Where a paddle wheel's 6 mm axle passes into a pool robot's float, something must hold its bush and seal and keep the float dry; there are four such places, two of them with a blind cap 16 mm across instead of the seal, so 12,000 a year. From the wall's wet face at the axle, the wall is 2.5 mm thick, leans 1.5° from square to the axle, with its foot further into the float than its top, and may be drilled as needed; the bush is 8 mm across outside and 6 long in all, with a 12 mm flange on the wet side, the seal is 16 mm across and 5 wide, and a coupling 14 mm across turns from 14.2 mm inward. A jammed blade loads the bush with up to 10 N, in chlorinated water.

Bush and seal must share one axis, while the wall they hang on leans. So the flange's seat is moulded at 1.5°, and the bores stay true to the axle. Fitted upside down, the part would tilt them by 3°. Both screw ears therefore lie 3 mm above the axis, and it fits one way up only.

A 12 mm spigot passes the wall and holds the bush. Behind it a 16 mm bore takes the seal, pressed to a floor 6 mm from the wet face. The barrel ends at 13.3 mm, clear of the coupling.

Three openings in the wall could leak: one for the spigot and two for screws. Each has an O-ring of 1.5 mm cord in a 1.15 mm recess, squeezed 23%, and the screw holes are blind.

The bush sees only 10 / (6 × 6) = 0.3 N/mm², so plastic will do. Glass-filled polypropylene takes up hardly any water; it is moulded, then bored in line.

The model, in build123d:

```python
"""Bearing housing. Carries bush and seal. Its flange seats on the float's leaning wall, whose wet face lies at z = 0 on the axle, with an O-ring round each hole. z points into the float, y up."""

import math
from build123d import *

WALL = 2.5
DRAFT = 1.5
GLAND_D = 7.4
GLAND_DEPTH = 1.15
PILOT = 2.8
BOSS_D = 7.5
HOUSING_SPIGOT, HOUSING_WEB, HOUSING_L, HOUSING_D, HOUSING_BOSS_L = 12, 6, 13.3, 21, 16
EAR_X, EAR_RISE = 13.5, 3  # both ears lie above the axis, so that the housing fits one way up only
EARS = [(side * EAR_X, EAR_RISE) for side in (1, -1)]
BUSH_D = 8
SEAL_D = 16


def sin(angle):
    return math.sin(math.radians(angle))


def cos(angle):
    return math.cos(math.radians(angle))


def tan(angle):
    return math.tan(math.radians(angle))


def half_section(*points):
    """A closed outline of (radius, height) points, to revolve about z."""
    with BuildSketch(Plane.XZ) as section:
        with BuildLine():
            Polyline(*points, close=True)
        make_face()
    return section.sketch


def post(d, height, draft=1, mode=Mode.ADD):
    """A round boss that stands on the current places, d across at its top."""
    return Cone(d / 2 + height * tan(draft), d / 2, height, align=UP, mode=mode)


UP, DOWN, BOTH_WAYS = ((Align.CENTER, Align.CENTER, z) for z in (Align.MIN, Align.MAX, Align.CENTER))

face = lambda sunk: Plane((0, 0, WALL + sunk), z_dir=(0, sin(DRAFT), cos(DRAFT)))
with BuildPart() as glands:
    Cylinder(HOUSING_SPIGOT / 2 + 2, HOUSING_WEB, align=UP)
    with Locations(*EARS):
        Cylinder(GLAND_D / 2, HOUSING_WEB, align=UP)
    split(bisect_by=face(GLAND_DEPTH), keep=Keep.BOTTOM)
with BuildPart() as housing:
    with BuildSketch(Plane((0, 0, HOUSING_WEB), x_dir=(-1, 0, 0), z_dir=(0, 0, -1))):
        with Locations((0, EAR_RISE)):
            SlotCenterToCenter(2 * EAR_X, GLAND_D + 3.4)
        Circle(HOUSING_D / 2 + 0.5)
    extrude(amount=HOUSING_WEB, taper=1)
    split(bisect_by=face(0))
    add(glands.part, mode=Mode.SUBTRACT)
    revolve(half_section((0, 0), (HOUSING_SPIGOT / 2 - 0.5, 0), (HOUSING_SPIGOT / 2 - 0.05, 0.5), (HOUSING_SPIGOT / 2, HOUSING_WEB), (0, HOUSING_WEB)), Axis.Z)
    with Locations((0, 0, HOUSING_WEB)):
        post(HOUSING_D, HOUSING_L - HOUSING_WEB)
        with Locations(*EARS):
            post(BOSS_D, HOUSING_BOSS_L - HOUSING_WEB)
    revolve(half_section((0, 0), (BUSH_D / 2 + 0.3, 0), (BUSH_D / 2, 0.5), (BUSH_D / 2, HOUSING_WEB), (SEAL_D / 2, HOUSING_WEB), (SEAL_D / 2, HOUSING_L - 1),
                         (SEAL_D / 2 + 0.35, HOUSING_L), (0, HOUSING_L)), Axis.Z, mode=Mode.SUBTRACT)
    with Locations(*EARS):
        post(PILOT - 0.15, HOUSING_BOSS_L - 1.8, draft=0.6, mode=Mode.SUBTRACT)

result = housing.part
```
